A small two-shelf rack hangs outside the machine's side panel and carries three solenoid valves. I need the block that joins both shelves to the panel at each end of the rack, so 40 a year.

Datum: the panel's outer face at the lower shelf's top, on the block's centre line; y outward, z up. The shelves are 3 mm sheet and leave 41 mm between them. Each has clearance holes for 2.9 x 13 mm tapping screws at y 6 and 15. An M5x12 screw comes through the 6 mm panel at z 22. The shelves end 9 mm to the outer side of the centre line. On the inner side, from 21 mm on, hands reach for a carrying slot. Loaded, the rack weighs about 0.4 kg, most of it 55 mm out from the panel. Assembly is done once, but the valves may need changing.

The load is small: 4 N at 55 mm is 220 N mm, shared by two blocks. Each bears on the panel below its screw, 22 mm down, so the screw feels about 5 N. A plain printed PETG block, 14 x 20 x 41 mm, is ample, and it stays clear of both the shelf's end and the hand space.

It is printed upright. The panel screw goes into a brass M5 insert, in a 6 mm hole 8.5 mm deep, so the rack can come off for a valve change without wearing out a plastic thread.

The shelves' tapping screws bite in 2.3 mm pilot holes, two in each end. These are 12 mm deep: the screws reach 10 mm in, and at least 4 mm of plastic remains between the pilots and the insert's hole.

CAD program (CadQuery, mm):

```python
"""Shelf block."""

import cadquery as cq

M5_INSERT = 6
PILOT = 2.3
SHELF_Z = 207
SHELF_GAP = 41
RACK_SCREW_Z = 229
RACK_SCREWS_Y = (6, 15)

pilots = [(0, y) for y in RACK_SCREWS_Y]

# Holds both shelves to the side panel, whose outer face is y = 0
spacer = (
    cq.Workplane("XY")
    .box(14, 20, SHELF_GAP, centered=(True, False, False))
    .copyWorkplane(cq.Workplane("XZ"))
    .pushPoints([(0, RACK_SCREW_Z - SHELF_Z)])
    .hole(M5_INSERT, 8.5)
    .copyWorkplane(cq.Workplane("XY"))
    .pushPoints(pilots)
    .circle(PILOT / 2)
    .cutBlind(12)
    .copyWorkplane(cq.Workplane("XY", origin=(0, 0, SHELF_GAP)))
    .pushPoints(pilots)
    .hole(PILOT, 12)
)

result = spacer
```
